Behind the table of a sewing machine a feed motor stands in the open. A steel shell of 1.5 mm sheet already closes its rear and left side. We need the piece that closes the top and the front.

Zero is the shell's inside corner at the bottom, where rear and left wall meet. Both walls are 241 mm high. The left wall reaches 133 mm forwards. The bend between them has an inside radius of 2 mm. On the right the motor's bracket stands at 201.5 mm, and the cover must not touch it. The bracket reaches 108 mm forwards and 118 mm up. The feed's saddle slides back past the front's right edge, also at 201.5 mm and from 108 to 123 mm up, and the cover must not touch that either. The motor is 86 mm square. Its axis runs left to right, 63 mm forwards and 73 mm up, and its body reaches from 86.5 to 201.5 mm.

The cover keeps out hands and lint and carries no load. One a machine, 300 a year.

Top and front can be a single piece of sheet with one fold. I make it from 1.5 mm DC01, laser-cut and folded. It is as thick as the shell, so the two weld evenly and can be coated together.

The piece is 199.5 mm wide. It butts against the left wall and stops 2 mm short of the motor's bracket and of the saddle's path, so vibration can't make them rattle. The top is 133 mm deep and the front 241 mm high, flush with the shell's edges.

The fold has an inside radius of 2 mm. At the rear left corner of the top I cut away 2.5 x 2.5 mm, because a sharp corner would foul the shell's 2 mm bend and hold the sheet off.

The front's inner face stays 25.5 mm clear of the motor, which leaves air around it. There are no screw holes: the shell holds the cover.

As drawn, the cover doesn't keep hands out on the right: above the bracket the end is open, 121.5 mm high and 131.5 mm deep, and between the bracket and the front there is a gap 23.5 mm wide. Before it is made, the top needs a flap 125 mm wide and 120 mm high, folded down at its right edge to end 3 mm above the bracket, with slots 5 mm wide to let the warm air out. The front needs a flap too, 22 mm wide and 118 mm high from its bottom edge, folded back at its right edge to end 3 mm short of the bracket.

CAD program (CadQuery, mm):

```python
"""Motor cover, drawn where it sits in the machine: the brief's zero is at X -338.5, Y 693, Z 780, and forwards is -Y."""

import cadquery as cq

SHEET = 1.5
TUBE = 50
REAR_Y = 668
MOTOR_COVER_X, MOTOR_COVER_Y, MOTOR_COVER_TOP = (-340, -139), (560, REAR_Y + TUBE / 2), 1021

(front, rear), top = MOTOR_COVER_Y, MOTOR_COVER_TOP
left, right = MOTOR_COVER_X[0] + SHEET, MOTOR_COVER_X[1]
bend = 2 + SHEET  # outside radius

part = (
    cq.Workplane("YZ", origin=(left, 0, 0))
    .moveTo(rear, top)
    .lineTo(front + bend, top)
    .tangentArcPoint((front, top - bend), relative=False)
    .lineTo(front, 780)
    .lineTo(front + SHEET, 780)
    .lineTo(front + SHEET, top - bend)
    .tangentArcPoint((front + bend, top - SHEET), relative=False)
    .lineTo(rear, top - SHEET)
    .close()
    .extrude(right - left)
)
part = part.cut(cq.Workplane("XY", origin=(left, rear, top)).box(5, 5, 2 * SHEET + 2))  # clears the bend of the back

result = part
```
